When a charged spring is released, its shaft whips round and has to close a breaker through a roller. We need the cam.

Datum is the shaft's axis. The shaft is 25 mm in diameter with a key 8 mm wide, its top 15.5 mm from the axis. The space along the shaft is 12.3 mm. The roller is 24 mm in diameter and 12.5 mm wide, on a 66 mm lever pivoted 68 mm behind and 47 mm below the axis. Its centre hangs below the axis, 33.1 mm from it with the breaker open, and must reach 64.0 mm to close it.

Count the shaft's turn from the discharged position, clockwise as seen with the front on the right. The key then points down, 6 degrees toward the rear. The spring is released at 187 degrees; the roller must not move earlier. Before 360 degrees it must be free to fall back at once. The load is light until the contacts meet, just past half the lift, then climbs to an estimated 3 kN.

10,000 operations, greased, indoors; 2,000 a year.

At 3 kN on about 11.5 mm of roller, the line contact reaches roughly 1,000 MPa. That calls for a hard skin on a tough core: 16MnCr5, milled to shape, case-hardened, its bore ground afterwards.

The cam is 12 mm thick. Its base radius of 19.8 mm clears the waiting roller by over 1 mm, and the flank begins only at 193 degrees, 6 degrees after release. It climbs to a crest of 52 mm at 325 degrees. It is steep while the load is light and flattens once the contact springs push back, so the spring isn't asked for its greatest force and speed together.

The crest holds the roller until 338 degrees. Behind it the profile is cut back under the nose, so nothing touches the roller as it falls. The inside corner there has a 6.5 mm radius for the cutter and against cracks. The keyway lies under the base circle, where at least 3.5 mm of steel remain outside it.

The model, in FreeCAD:

```python
"""Closing cam."""

import math
import FreeCAD as App
import Part
from FreeCAD import Vector


def turned(point, angle):
    return App.Rotation(Vector(0, 0, 1), angle).multVec(point)


def polar(centre, radius, angle):
    return centre + turned(Vector(radius, 0, 0), angle)


def heading(start, end):
    return math.degrees(math.atan2(end.y - start.y, end.x - start.x))


def elbow(a, reach_a, b, reach_b, hand):
    """The pin that joins two bars hinged at a and b; hand +1 lies left of the line from a to b."""
    span = (b - a).Length
    return polar(a, reach_a, heading(a, b) + hand * math.degrees(math.acos((reach_a**2 + span**2 - reach_b**2) / (2 * reach_a * span))))


ZERO = Vector(0, 0, 0)
MAIN = Vector(170, 123, 0)
SWING = 36.6
CAM_SWING = SWING + 1.5
CRANK_T = 12
JOURNAL = 25
CHARGE, CHARGED = Vector(240, 263, 0), 187  # the shaft's axis in the side view, and its turn when the charged spring is released
CAM_ROLLER_R = 12
CAM_RISE = (193, 325)
CAM_DROP = 338
CAM_SLACK = 2  # degrees of the main shaft: a stop ends the opening stroke before the roller meets the cam
CAM_LAW = (0, 0, 0.76, 0.73, 0.25, 1.12, 0.67, 1, 1)  # Bezier ordinates: steep across the gap, slow while the contact springs are pressed
CAM_PIVOT, CAM_LEVER_L, DRIVE_LINK_L, DRIVE_CRANK_R, DRIVE_ANGLE = Vector(172, 216, 0), 66, 86.5, 50, 28


def knee(turn):
    """The cam roller's centre when the main shaft, which its lever turns through a link to close the breaker, has turned so far."""
    return elbow(CAM_PIVOT, CAM_LEVER_L, polar(MAIN, DRIVE_CRANK_R, DRIVE_ANGLE - turn), DRIVE_LINK_L, 1)


KEY_W = 8
KEY_H = 7
KEY_SEAT = 8.5
KEYWAY_TOP, KEYWAY_ROOT = KEY_SEAT + KEY_H + 0.3, 0.5
PAWL_TAIL = polar(ZERO, 56, 58)
LIFTER_ANGLE = 131
LIFTER_LAG = 4
CARRIER_ANGLE = LIFTER_ANGLE + LIFTER_LAG + CHARGED - heading(ZERO, PAWL_TAIL)  # 264: where the key points in the side view when discharged


def keyed_bore():
    """The charging shaft's section with its key toward +x."""
    key = Part.makeBox(KEYWAY_TOP, KEY_W, CRANK_T, Vector(0, -KEY_W / 2, 0))
    roots = [edge for y in (-KEY_W / 2, KEY_W / 2) for edge in upright_edges(key, Vector(KEYWAY_TOP, y, 0))]
    key = key.makeFillet(KEYWAY_ROOT, roots)
    return Part.makeCylinder(JOURNAL / 2, CRANK_T).fuse(key).removeSplitter()


def upright_edges(solid, corner):
    """The edge that stands on a corner of the outline."""
    middle = corner + Vector(0, 0, CRANK_T / 2)
    return [e for e in solid.Edges if (e.CenterOfMass - middle).Length < 0.01]


def closing_turn(cam_turn):
    """How far the cam has turned the main shaft. Closing spring and flywheel together carry it over the contact springs."""
    part, n = min(max((cam_turn - CAM_RISE[0]) / (CAM_RISE[1] - CAM_RISE[0]), 0), 1), len(CAM_LAW) - 1
    return (CAM_SWING + CAM_SLACK) * sum(rise * math.comb(n, k) * part**k * (1 - part) ** (n - k) for k, rise in enumerate(CAM_LAW)) - CAM_SLACK


def cam_point(cam_turn):
    """Where the roller touches the cam, with the keyway toward +x."""
    before, centre, after = (turned(knee(closing_turn(t)) - CHARGE, t - CARRIER_ANGLE) for t in (cam_turn - 0.1, cam_turn, cam_turn + 0.1))
    return polar(centre, CAM_ROLLER_R + 0.02, heading(before, after) + 90)


def make_closing_cam():
    heel = cam_point(-45)
    tip = cam_point(CAM_DROP)
    rise = Part.BSplineCurve()
    rise.interpolate([cam_point(t) for t in range(CAM_RISE[0], CAM_RISE[1] + 1, 3)])
    lobe = Part.Wire([
        Part.Arc(heel, cam_point(90), cam_point(CAM_RISE[0])).toShape(),
        rise.toShape(),
        Part.Arc(cam_point(CAM_RISE[1]), cam_point(CAM_DROP - 3), tip).toShape(),
        Part.LineSegment(tip, tip * 0.9).toShape(),
        Part.LineSegment(tip * 0.9, heel).toShape(),
    ])
    cam = Part.Face(lobe).extrude(Vector(0, 0, CRANK_T))
    cam = cam.makeFillet(6.5, upright_edges(cam, heel))
    cam = cam.makeFillet(1, upright_edges(cam, tip))
    return cam.cut(keyed_bore())


result = make_closing_cam()
Part.show(result)
```
